Background: a robot's drive shaft carries a chain wheel at its end, and something must hold that wheel at the right distance from the bearings. The datum is the outer end of a seal sleeve on the shaft, 50 mm in outside diameter.

What it has to do:
- Keep the chain wheel's hub, 69 mm across, 35 mm from the sleeve.
- Slide onto the 35 mm shaft.
- Pass over two keys, 10 mm wide and opposite each other, which begin 4.5 mm from the sleeve and stand 3 mm out of the shaft. The keys drive the chain wheel, not this part.
- Carry the clamp force of the shaft's M12 end bolt, grade 8.8, about 40 kN.
- Resist spray and road dirt.
- 240 a year.

Only compression passes through this part, so a plain turned ring of S235 will do, zinc-plated against the spray. It is 35 mm long with a bore of 35.05 mm, which slides on but stays centred.

The keys reach under most of its length, so it needs two keyways right through. They go 20.8 mm from the axis and clear the tops of the keys by 0.3 mm. At 10 mm, the width of the keys, they would leave no play at the sides, and the ring might jam on the keys or take some of their torque. So they are 10.5 mm wide, which leaves 0.25 mm on each side of a key. With an outside diameter of 54 mm, 6.2 mm of wall is left over them, and the ring covers the face of the 50 mm sleeve except at the keyways.

The clamp force spreads over about 1,250 mm², or 32 MPa. Against the smaller face of the sleeve it has about 800 mm², or 50 MPa, still far below the 235 MPa at which S235 yields. Both ends are chamfered by 0.5 mm.

The model, in FreeCAD:

```python
"""Chain spacer."""

import FreeCAD as App
import Part
from FreeCAD import Vector

LEAD_IN = 0.5
SHAFT_BEARING = (35, 72, 18.25)
SEAL_D = 50
HUB_Z = 75
CHAIN_WHEEL_Z = 110
HUB_L = CHAIN_WHEEL_Z - HUB_Z
HUB_KEY = (10, 8, 70, 5)
HUB_KEY_ANGLES = (0, 180)
KEY_PLAY = 0.5  # across a keyway, as the keys drive only the chain wheel


def tube(bore, outside, length, edge):
    shape = Part.makeCylinder(outside / 2, length).cut(Part.makeCylinder(bore / 2, length))
    rims = [e for e in shape.Edges if isinstance(e.Curve, Part.Circle)]
    return shape.makeChamfer(edge, rims)


def keyway_top(bore, key):
    return bore / 2 + key[1] - key[3] + 0.3


def keyway(shape, bore, key, length, angles=(0,)):
    slot = Part.makeBox(keyway_top(bore, key), key[0], 2 * length, Vector(0, -key[0] / 2, -length))
    for angle in angles:
        shape = shape.cut(slot.rotated(Vector(0, 0, 0), Vector(0, 0, 1), angle))
    return shape


bore = SHAFT_BEARING[0] + 0.05
spacer = tube(bore, SEAL_D + 4, HUB_L, LEAD_IN)
spacer = keyway(spacer, SHAFT_BEARING[0], (HUB_KEY[0] + KEY_PLAY, *HUB_KEY[1:]), HUB_L, HUB_KEY_ANGLES)

result = spacer
Part.show(result)
```
